- Ties together the two side plates of an excavator's stick. Two in each kit, 10,000 a year.
- The side plates are 3 mm thick, with inner faces 20.5 mm apart. Each has a slot 7.15 x 3.15 mm for this piece, lengthwise along the stick.
- Datum: the slot's centre. At one of the two places a cylinder's rod end turns on a pin 17 mm away along the stick. It is 7 mm thick, runs midway between the plates, and sweeps up to 13 mm from its pin toward this piece.
- Pupils glue it in by hand and should not be able to fit it the wrong way round.
- Swinging the arm against an obstacle loads the bucket's teeth sideways with about 2 N.

The slots call for a 3 mm plate with a 7 mm tab at each end, so it is laser-cut from plywood like a rung of a ladder. The body is 20.5 mm between its shoulders, which sets the gap between the side plates, and the tabs end flush with their outer faces.

The body is 11 mm wide, so its shoulders extend 2 mm past the tab on each side and keep the side plates square. A plain edge would lie 11.5 mm from the pin, inside the rod end's sweep. A notch 3.5 mm deep moves it back to 15 mm, and its 9 mm width leaves 1 mm on each side of the rod end.

Both edges have the notch, so the piece fits either way round and in either place. A web 4 mm wide remains in the middle.

The model, in CadQuery:

```python
"""Stick spacer: x runs along the stick, y from side plate to side plate.

The origin lies midway between the plates, on the lower face: 1.5 mm below the slots' centres.
"""

import cadquery as cq

T = 3
LEAD_IN = 0.5  # off the tabs' corners
SIDE_PLAY = 0.25  # between each side plate and the bucket cylinder's cradle, which turns between them
LINK_TAB = 7
CRADLE_IN = 7  # half the width inside that cradle; its sides are T thick
INNER_IN = CRADLE_IN + T + SIDE_PLAY  # half the gap between the stick's side plates
SPACER_L = 11
SPACER_NOTCH = (3.5, 9)  # deep and wide: clears the rod end


def tenon(length, width):
    """A tab, or two opposite ones, with their corners eased."""
    return cq.Workplane("XY").rect(length, width).extrude(T).edges("|Z").chamfer(LEAD_IN)


notches = (
    cq.Workplane("XY")
    .rarray(SPACER_L, 1, 2, 1)
    .rect(2 * SPACER_NOTCH[0], SPACER_NOTCH[1])
    .extrude(T)
    .edges("|Z")
    .fillet(1)
)

spacer = (
    cq.Workplane("XY")
    .rect(SPACER_L, 2 * INNER_IN)
    .extrude(T)
    .union(tenon(LINK_TAB, 2 * (INNER_IN + T)))
    .cut(notches)
)

result = spacer
```
